Each coil of a small power transformer in oil needs an insulating end plate above and below its windings, which makes 1,200 a year. The plate fits round a paper former of 69 × 75 mm with 3 mm corner radii; from the coil's axis the windings reach 60.5 mm toward the core's outer limbs, which stand at 64 mm, and 63.5 mm the other way, and they are 88 mm high, centred in a core window 96 mm high. Two leads 3.5 mm thick rise from the inner winding, 47 mm in front of the axis and 20 mm to either side, and a steel core clamp has its edge 36 to 39 mm from the axis, front and back, 2 mm beyond the window's end. The windings stand at up to 277 V to the earthed core, weigh about 4 kg and run in oil at up to 85 °C, which should reach their ends.

Pressboard insulates well once it has soaked up oil, and a flat plate with holes can be die-cut in one stroke, which suits 1,200 a year.

The plate is 4 mm thick. That fills the space between winding and yoke at each end, so the coil cannot shift toward the steel. It also puts the windings 6 mm from the clamp's edge.

Outside it measures 123 × 129 mm with 30 mm corner radii. It stands 1 mm proud of the outer winding, to hold the last turns, and still clears the core's limbs by 2.5 mm. The 69 × 75 mm opening fits the former, to which it is glued.

Four slots of 10 × 16 mm lie 20 mm either side of the middle, front and back. Two pass the leads of the inner winding and the others let oil to the copper. They begin 43 mm from the axis, 4 mm outside the clamp's edge, so solid board covers the steel. With slots on both sides, one plate fits top and bottom.

The part in FreeCAD (millimetres):

```python
"""Coil cheek."""

import FreeCAD as App
import Part
from FreeCAD import Vector
from math import cos, radians, sin

TONGUE = 64
STACK = 70
FORMER_PLAY, FORMER_T, COIL_BUILD, BARRIER_T, CHEEK_T = 0.5, 2, 12.5, 1, 4


def pair(apart, at=(0, 0), angle=0):
    return [(at[0] + s * apart / 2 * cos(radians(angle)), at[1] + s * apart / 2 * sin(radians(angle))) for s in (-1, 1)]


def oblong(width, height, thickness, radius, at=(0, 0)):
    box = Part.makeBox(width, height, thickness, Vector(at[0] - width / 2, at[1] - height / 2, 0))
    corners = [e for e in box.Edges if e.BoundBox.ZLength > thickness / 2]
    return box.makeFillet(radius, corners)


def coil_layer(start, build, thickness):
    """A ring round the tongue; start counts from the former's bore."""
    inner, outer = [
        oblong(TONGUE + 2 * (FORMER_PLAY + out), STACK + 2 * (FORMER_PLAY + out), thickness, 1 + out)
        for out in (start, start + build)
    ]
    return outer.cut(inner)


cheek = coil_layer(FORMER_T, 2 * COIL_BUILD + BARRIER_T + 1, CHEEK_T)
for x in (-20, 20):
    for at in pair(STACK + 32, (x, 0), 90):
        cheek = cheek.cut(oblong(10, 16, CHEEK_T, 4, at))  # leads and oil

result = cheek
Part.show(result)
```
